A tracked robot pushes through rubble with a sloping steel nose. Two rails on the nose must take the scrapes and help to hold up the deck above.

- The nose plate is 6 mm thick and leans forward 33° from vertical. Datum: the line where its outer face meets the level underside of the deck.
- One rail lies 88 mm to each side of the middle, on the flat of the plate, and reaches the deck.
- Protect at least the upper 350 mm of the slope.
- At deck height there are 60 mm, measured level, between the plate and the deck's front edge.
- An edge across both rails can press with 3.7 kN on each. A rail may dent; the plate may not be holed.
- Wet, hot and gritty surroundings.
- 24 a year.

The rail may dent but must keep rubble off the plate, so a hollow section suits: it flattens before the 6 mm plate is reached. I use mild steel tube, 32 × 2 mm, which welds to the nose along its length. Its round face lets debris slide off.

Lying on the slope, the tube takes 32/cos 33° = 38 mm of the 60 mm at deck height, so it stays behind the deck's edge. It is 400 mm long on its axis. The mitre takes 16 × tan 33° = 10 mm off the side that lies on the plate, so the tube covers 390 mm of the slope, 40 mm more than asked.

The top is mitred at 33°, so that the whole rim meets the level deck; a square end would touch at one point only. The lower end is sawn square, since nothing joins it. Two saw cuts make the part, and the same piece serves left and right. Powder coat keeps rust off the outside.

CAD program (build123d, mm):

```python
"""Keel tube, drawn with its axis on z and the plate on its +x side.

The origin is where the axis meets the deck's underside, 19 mm level ahead of the datum line.
"""

from functools import cache
from build123d import *

RAKE = 33
KEEL_L = 400
TUBE_D = 32
TUBE_WALL = 2


def outline(corners):
    """A face through corners (x, y); a third number rounds the corner or, if negative, chamfers it."""
    if sum(a[0] * b[1] - a[1] * b[0] for a, b in zip(corners, corners[1:] + corners[:1])) < 0:
        corners = corners[::-1]
    with BuildSketch() as sketch:
        Polygon(*[c[:2] for c in corners], align=None)
        for x, y, size in (c for c in corners if len(c) > 2 and c[2]):
            corner = sketch.vertices().sort_by_distance((x, y, 0))[0]
            fillet(corner, size) if size > 0 else chamfer(corner, -size)
    return sketch.sketch


def slab(shape, z0, z1, plane=Plane.XY, mode=Mode.ADD):
    """Extrudes a sketch, or a list of corners, from z0 to z1 over a plane."""
    shape = outline(shape) if isinstance(shape, list) else shape
    extrude(plane.offset(z0) * shape, amount=z1 - z0, dir=plane.z_dir, mode=mode)


def pins(spots, d, z0, z1, plane=Plane.XY, mode=Mode.ADD):
    with BuildSketch() as sketch:
        with Locations(*spots):
            Circle(d / 2)
    slab(sketch.sketch, z0, z1, plane, mode)


def holes(spots, d, z0=-50, z1=50, plane=Plane.XY):
    pins(spots, d, z0, z1, plane, Mode.SUBTRACT)


O = [(0, 0)]


@cache
def make_keel_tube():
    with BuildPart() as tube:
        pins(O, TUBE_D, -KEEL_L, TUBE_D)
        holes(O, TUBE_D - 2 * TUBE_WALL, -KEEL_L, TUBE_D)
        split(bisect_by=Plane.XY.rotated((0, RAKE, 0)), keep=Keep.BOTTOM)
    return tube.part


result = make_keel_tube()
```
